- Houses the battery and electrics of a crane-hung glass lifter, bolted to one side of its mast.
- Datum: middle of the front face; x towards the mast, y down, z back. Nothing may stand in front of z = 0, where raised arms pass within 6 mm.
- Mast plate at x = 100: six M8 at z = 66 and 106, y = -60, -2 and 56. A cable passage, 20 mm, at y = -181, z = 85.
- Top at y = -216: a hood on four M6 studs with 7.5 mm collars, x = -60 and 10, z = 30 and 105.
- Back at z = 135: a flat cover on M5 screws at (±80, ±205).
- Floor: M16 cable gland at x = -15, z = 108.
- Contents, fitted from behind: a lead battery 181 x 77 x 167 mm, 6.5 kg, with a 170 x 218 mm equipment panel above. Battery gas and charger heat must escape.
- M6 studs welded inside, as parts of their own: for the battery's straps at (-48, 24.5) and (44, 24.5) on the front and at x = -48 and 44, z = 107 on the floor; for the panel at (±70, 2) and (±70, -200). The charger brings 230 V into the box, so a ninth stud, on the mast-side wall at y = 27, z = 98, takes the earth wire.
- 100 a year.

For 100 boxes a year a press tool makes no sense. I cut 1.5 mm DC01 by laser, fold it into a tray of 200 x 432 x 135 mm and weld the corners and the inside studs, then powder-coat it. All nine studs are capped against the powder, which would clog their threads. The sheet round the earth stud's foot is masked too, since powder insulates. The model leaves the studs out.

The open side faces back, away from the arms, so the front stays flat. Lips 20 mm deep turn in at top and bottom only. They carry the cover's nuts in 6.4 mm holes. The side walls have no lips, which keeps the full 197 mm of width for getting the 181 mm battery in.

Twenty slots of 62 x 5 mm in the front have about 60 cm² together. The battery stands 1.5 mm behind ten of them and the panel's foot covers one, so nine, or about 27 cm², are free for gas and heat.

The front slots alone don't let the battery's gas out safely: the highest ends 120 mm below the inside of the top, and hydrogen would gather above it around the relays, which spark. So the outer side wall (x = -100) has two more slots of 62 x 5 mm, about 6 cm² together, lying front to back at y = -205 and -190, z = 67.5. The upper one ends 7 mm below the inside of the top.

The slots make the box unfit for hosing down, which an indoor lifter can accept.

Six 9 mm holes in the mast-side wall spread the weight over a thin sheet. The hood's holes are 8 mm, to pass the collars of its weld studs.

The model, in FreeCAD:

```python
"""Battery cabinet."""

import math
import FreeCAD as App
import Part
from FreeCAD import Vector

MAST_FRONT = 58
MAST_BACK = 136
MAST_TOP = 928
MAST_MID = (MAST_FRONT + MAST_BACK) / 2
HEAD = 70
HEAD_Z = MAST_TOP - HEAD / 2
CAB_SCREWS = [(y, z) for y in (78, 118) for z in (656, 714, 772)]
SHEET, BEND_R = 1.5, 1.5
CAB_W, CAB_D, CAB_H, CAB_LIP = 200, 135, 432, 20
CAB_FACE = 12  # where this front face lies in the lifter's own y (back); the mast's sizes above are in that y and in the lifter's z (up)
CAB_Z = MAST_TOP - CAB_H / 2
VENTS, VENT_L, VENT_W, VENT_PITCH, VENT_Z = 20, 62, 5, 15, 519
TOP_VENTS = (-205, -190)  # y of the slots in the outer side wall; they let hydrogen out above the relays
COVER_SCREWS = [(x, s * (CAB_H / 2 - 11)) for x in (-80, 80) for s in (-1, 1)]
HOOD_HOLES = [(x, y) for x in (-10, 60) for y in (30, 105)]  # outward from the cabinet's middle, and from its face
GROMMET_HOLE = 20
GLAND_HOLE = 16.5
STUD_HOLE = 8
FLOOR_GLAND = (-15, 108)
X, Y, Z = Vector(1, 0, 0), Vector(0, 1, 0), Vector(0, 0, 1)


def joined(turns):
    """A face from (start, middle, end) of each corner, joined by straight lines."""
    edges = []
    for (a, m, b), (c, _, _) in zip(turns, turns[1:] + turns[:1]):
        if (a - b).Length > 1e-6:
            edges.append(Part.Arc(a, m, b).toShape())
        if (b - c).Length > 1e-6:
            edges.append(Part.LineSegment(b, c).toShape())
    return Part.Face(Part.Wire(edges))


def outline(*corners):
    """A polygon of right-angled corners (point, radius)."""
    points, turns = [c[0] for c in corners], []
    for k, (p, r) in enumerate(corners):
        u = (points[k - 1] - p).normalize()
        v = (points[(k + 1) % len(points)] - p).normalize()
        turns.append((p + u * r, p + (u + v) * (r * (1 - math.sqrt(0.5))), p + v * r))
    return joined(turns)


def folded(path, t=SHEET, r=BEND_R):
    """The section of a sheet that is folded to the left at right angles; it lies to the left of the path."""
    points = [Vector(x, y, 0) for x, y in path]
    ways = [(b - a).normalize() for a, b in zip(points, points[1:])]
    right, left = [(points[0], 0)], [(points[0] + Z.cross(ways[0]) * t, 0)]
    for p, a, b in zip(points[1:], ways, ways[1:]):
        right.append((p, r + t))
        left.append((p + Z.cross(a + b) * t, r))
    right.append((points[-1], 0))
    left.append((points[-1] + Z.cross(ways[-1]) * t, 0))
    return outline(*right, *left[::-1])


def holes(d, depth, up, *places):
    """Cutters for plain holes from each place, down against up."""
    return [Part.makeCylinder(d / 2, depth, Vector(*p), up * -1) for p in places]


def slot(length, width, depth):
    """A cutter for a slot along x, centred on the origin, from z = 0 up."""
    r = width / 2
    h = length / 2 - r
    face = joined([
        (Vector(h, -r, 0), Vector(h + r, 0, 0), Vector(h, r, 0)),
        (Vector(-h, r, 0), Vector(-h - r, 0, 0), Vector(-h, -r, 0)),
    ])
    return face.extrude(Z * depth)


def tray(width, length, depth, end_lip):
    """An open box on z = 0, with lips turned in at its ends."""
    corner = BEND_R + SHEET
    floor = Part.makeBox(width - 2 * corner, length - 2 * corner, SHEET,
                         Vector(corner - width / 2, corner - length / 2, 0))
    walls = []
    for span, other, turn, lip in ((width, length, 0, 0), (length, width, 90, end_lip)):
        half = span / 2
        path = [(half - corner, 0), (half, 0), (half, depth)]
        if lip:
            path.append((half - lip, depth))
        section = folded(path)
        section.rotate(Vector(0, 0, 0), X, 90)
        section.translate(Y * (other / 2 - corner))
        fold = section.extrude(Y * -(other - 2 * corner))
        closer_w = other - 2 * SHEET - 0.4
        closer = Part.makeBox(SHEET, closer_w, depth - corner * (2 if lip else 1),
                              Vector(half - SHEET, -closer_w / 2, corner))  # closes the corners
        for way in (turn, turn + 180):
            walls += [s.rotated(Vector(0, 0, 0), Z, way) for s in (fold, closer)]
    return floor.multiFuse(walls).removeSplitter()


def cabinet_shell():
    shell = tray(CAB_W, CAB_H, CAB_D, end_lip=CAB_LIP)
    wall = CAB_W / 2
    cutters = holes(9, SHEET, X, *[(wall, CAB_Z - z, y - CAB_FACE) for y, z in CAB_SCREWS])
    cutters += holes(GROMMET_HOLE, SHEET, X, (wall, CAB_Z - HEAD_Z, MAST_MID - CAB_FACE))
    cutters += holes(STUD_HOLE, SHEET, Y * -1, *[(-x, -CAB_H / 2, y) for x, y in HOOD_HOLES])
    cutters += holes(6.4, SHEET, Z, *[(x, y, CAB_D) for x, y in COVER_SCREWS])
    return shell.cut(cutters)


cabinet = cabinet_shell()

vent = slot(VENT_L, VENT_W, SHEET)
cutters = [vent.translated(Vector(0, CAB_Z - VENT_Z - k * VENT_PITCH, 0)) for k in range(VENTS)]

side_vent = vent.rotated(Vector(0, 0, 0), Y, 90)
cutters += [side_vent.translated(Vector(-CAB_W / 2, y, CAB_D / 2)) for y in TOP_VENTS]

cutters += holes(GLAND_HOLE, SHEET, Y, (FLOOR_GLAND[0], CAB_H / 2, FLOOR_GLAND[1]))

result = cabinet.cut(cutters)
Part.show(result)
```
